Two toothed belts inside a robot's wrist each join a pair of equal pulleys, and one design should serve all four places. The belts have 8 mm pitch, H8M teeth and are 15 mm wide. They are 560 and 736 mm long, on shafts 183 and 271 mm apart. Call the belt's inboard edge zero, so it runs from 0 to 15 mm. The nearest parts stand at -5 and +18 mm, and the housing wall comes to 42.5 mm from the axis.

Each shaft is 25.01 mm in diameter, with a key 6 mm wide and 14 mm long whose top is 14 mm from the axis. Peak torque is 21 N m at about 3,100 rpm, in a dry, closed room. The fitter slides the belt on from outboard with the pulleys already in place; an idler then guides its outboard edge. Make the pulleys as large as the room allows, to spare the belt. That is 6,000 pieces a year.

The belts set the size. With 24 teeth the short one needs 2 x 183 + 24 x 8 = 558 of its 560 mm, and the long one 734 of its 736 mm; the idler takes up the rest. With 25 teeth each belt would be 6 mm too short. With 24 teeth the pulley is 59.7 mm across, and a flange 4 mm higher reaches 33.9 mm from the axis, 8.6 mm short of the wall. At 24 teeth the peak pull is 21 / 0.0306 = 690 N.

Only the inboard side has a flange, 2 mm thick, because the belt must slide on from outboard and the idler guides its other edge. The toothed part is 17 mm wide, 1 mm more than the belt at each side.

Aluminium 6061-T6 keeps the turning parts light. The blank is turned, the grooves are milled and the keyway is broached. The bore is 24.955 mm, 0.055 mm under the shaft, so the pulley goes on warm and grips without a screw, with the key as a second hold. Between keyway and groove roots 12 mm of metal remains.

The model, in build123d:

```python
"""Pulley. z runs outboard from the flange's toothed side; the belt's inboard edge, the brief's zero, lies at z = 1."""

import math
from collections import namedtuple
from functools import cache
from build123d import *

ADD = Mode.ADD
CUT = Mode.SUBTRACT
X, Y, Z = Vector(1, 0, 0), Vector(0, 1, 0), Vector(0, 0, 1)
TOP = Plane.XY
ARM_LENGTH = 1100
ARM_DROP = 55
LEAD_IN = 0.5
SEAT_FIT = 0.012
SHRINK_FIT = 0.045


def spaced(count, first=0):
    return tuple(first + 360 * k / count for k in range(count))


Bolts = namedtuple("Bolts", "size circle angles")
A4_FACE = 333
Motor = namedtuple("Motor", "square flange body cap cap_square pilot bolts shaft shaft_length key")
SMALL = Motor(126, 14, 180, 222, 100, 110, Bolts(8, 145, spaced(4, 45)), 24, 50, 8)
BEARING = {
    "6002": (15, 32, 9), "6205": (25, 52, 15), "3206": (30, 62, 23.8), "61905": (25, 42, 9), "61907": (35, 55, 10), "61909": (45, 68, 12),
    "61816": (80, 100, 10), "BS2 2208": (40, 80, 28)
}
SPINDLE_D = 25
STUB_END = 345
HUB_END = A4_FACE + 9
HUB_SOCKET = 24
BELT_PITCH = 8
PULLEY_WIDE = 17
PULLEY_RIM = 2
WRIST_TEETH = 24
MOTOR_TEETH = 28
GROOVE_R, GROOVE_DEEP, GROOVE_FLARE, GROOVE_TIP = 2.7, 3.6, 9, 1  # ISO 13050 H8M: root radius, depth, each flank's angle, tip radius
A4_BELT = 175
A5_BELT = 199
MOTOR_PITCH = 144
MOTOR_FACE = {"A4": A4_BELT + SMALL.shaft_length, "A5": A5_BELT + SMALL.shaft_length, "A6": 314}
MOTOR_ROW = {"A4": -MOTOR_PITCH, "A5": MOTOR_PITCH, "A6": 0}
SLIDE_THICK = 12
SLIDE_FACE = {axis: MOTOR_FACE[axis] - SLIDE_THICK for axis in ("A4", "A5")}
BELT_ROOF = 220
COUPLING_LONG = 50
KEY_WIDE = 6
KEY_HIGH = 4
KEY_SUNK = 2.5
SHAFT_LINE = Plane((0, 0, -ARM_DROP), Z, Y)
A4_TUBE = (A4_FACE + 70, ARM_LENGTH + A4_BELT + PULLEY_WIDE)
A5_TUBE = (HUB_END - HUB_SOCKET + 0.5, ARM_LENGTH + BELT_ROOF + BEARING["61907"][2])
A6_SOCKET = (STUB_END - 19, STUB_END + 9)
A6_SHAFT = (A6_SOCKET[1], ARM_LENGTH + MOTOR_FACE["A6"] - SMALL.shaft_length)


def polar(radius, angle, centre=(0, 0)):
    return centre[0] + radius * math.cos(math.radians(angle)), centre[1] + radius * math.sin(math.radians(angle))


def about(plane, at=(0, 0), turn=0):
    """The plane with its origin moved within it, and turned about its normal."""
    return Plane(plane.location * Pos(*at) * Rot(0, 0, turn))


def oblong(u0, u1, v0, v1, radius=0):
    return [(u, v, radius) if radius else (u, v) for u, v in ((u0, v0), (u1, v0), (u1, v1), (u0, v1))]


def pulley_d(teeth):
    return BELT_PITCH * teeth / math.pi - 1.372


SLIDES = {axis: about(SHAFT_LINE, (MOTOR_ROW[axis], 0)).offset(face) for axis, face in SLIDE_FACE.items()}


def shape(points, plane=TOP):
    """A closed sketch through points (u, v); a third number rounds that corner, or chamfers it if negative."""
    with BuildSketch(plane) as sketch:
        corners = [p[:2] for p in points]
        clockwise = sum(a[0] * b[1] - a[1] * b[0] for a, b in zip(corners, corners[1:] + corners[:1])) < 0
        Polygon(*(corners[::-1] if clockwise else corners), align=None)
        for u, v, radius in (p for p in points if len(p) == 3):
            corner = min(sketch.vertices(), key=lambda p: math.hypot(p.X - u, p.Y - v))
            (fillet if radius > 0 else chamfer)(corner, abs(radius))
    return sketch.sketch


def slab(plane, points, start, end, mode=ADD):
    """Extrudes an outline between two levels of a plane."""
    extrude(shape(points, plane.offset(start)), end - start, dir=plane.z_dir, mode=mode)


def turned(plane, profile, mode=ADD, arc=360):
    """Revolves a profile of (radius, level) about a plane's normal."""
    revolve(shape(profile, Plane(plane.origin, plane.x_dir, -plane.y_dir)), Axis(plane.origin, plane.z_dir), arc, mode=mode)


def keyway_reach(bore):
    return bore / 2 + KEY_HIGH - KEY_SUNK + 0.2


def keyway(bore, start, end, wide=KEY_WIDE):
    """A hub's keyway on the +x side."""
    slab(TOP, oblong(0, keyway_reach(bore), -wide / 2, wide / 2), start, end, CUT)


C = -LEAD_IN  # a lead-in chamfer at a corner of a profile
LongShaft = namedtuple("LongShaft", "ends bar bore splined seat back")  # drawn tube; the length of its spline, and the seat that is ground at its rear end
LONG_SHAFTS = {
    "A4 tube": LongShaft(A4_TUBE, 46, 38, 32, BEARING["61909"][0] + SEAT_FIT, 34), "A5 tube": LongShaft(A5_TUBE, 36, 27, 26, BEARING["61907"][0] + SEAT_FIT, 33),
    "A6 shaft": LongShaft(A6_SHAFT, 25, 19, 0, SMALL.shaft, COUPLING_LONG / 2 + 1)
}


def groove_flank(teeth, inward=0):
    """Half of a pulley's groove along +x: its floor, the ends of its straight flank, and the middle and end of its rounded tip. inward: for a cutter's centre."""
    rim, out, along = pulley_d(teeth) / 2, Vector(polar(1, 90 + GROOVE_FLARE)), Vector(polar(1, GROOVE_FLARE))
    root = Vector(rim - GROOVE_DEEP + GROOVE_R, 0)
    beside = root + out * (GROOVE_R + GROOVE_TIP)
    tip = beside + along * (math.sqrt((rim - GROOVE_TIP) ** 2 - beside.dot(out) ** 2) - beside.dot(along))
    small, large = GROOVE_R - inward, GROOVE_TIP + inward
    return [root - X * small, root + out * small, tip - out * large, tip + (tip.normalized() - out).normalized() * large, tip + tip.normalized() * large]


def pulley_blank(teeth, bore):
    r = pulley_d(teeth) / 2
    return [(bore / 2, -PULLEY_RIM, C), (r + 4, -PULLEY_RIM), (r + 4, 0), (r, 0), (r, PULLEY_WIDE, C), (bore / 2, PULLEY_WIDE, C)]


def grooves(teeth):
    floor, *flank = groove_flank(teeth)
    with BuildSketch() as groove:
        with BuildLine():
            ThreePointArc(flank[0], floor, (flank[0].X, -flank[0].Y))
            for side in (1, -1):
                low, high, crest, land = (Vector(p.X, side * p.Y) for p in flank)
                Line(low, high)
                ThreePointArc(high, crest, land * 1.0005)
                Polyline(land * 1.0005, land * 1.05, (land.X * 1.05, 0))
        make_face()
    with BuildSketch() as pattern:
        with PolarLocations(0, teeth):
            add(groove.sketch)
    extrude(pattern.sketch, PULLEY_WIDE, dir=Z, mode=CUT)


Pulley = namedtuple("Pulley", "teeth shaft key keyed")  # keyed: the diameter from which its keyway is measured
PULLEYS = {
    "Pulley": Pulley(WRIST_TEETH, SPINDLE_D, KEY_WIDE, SPINDLE_D), "Motor pulley": Pulley(MOTOR_TEETH, SMALL.shaft, SMALL.key, SMALL.shaft + 3),
    **{f"{axis} pulley": Pulley(MOTOR_TEETH, round(LONG_SHAFTS[f"{axis} tube"].seat), KEY_WIDE, LONG_SHAFTS[f"{axis} tube"].bar) for axis in SLIDES},
}


def pulley(name):
    teeth, shaft, key, keyed = PULLEYS[name]
    with BuildPart() as piece:
        turned(TOP, pulley_blank(teeth, shaft - SHRINK_FIT))
        grooves(teeth)
        keyway(keyed, -PULLEY_RIM, PULLEY_WIDE, key)
    return piece.part


@cache
def make_pulley():
    return pulley("Pulley")


result = make_pulley()
```
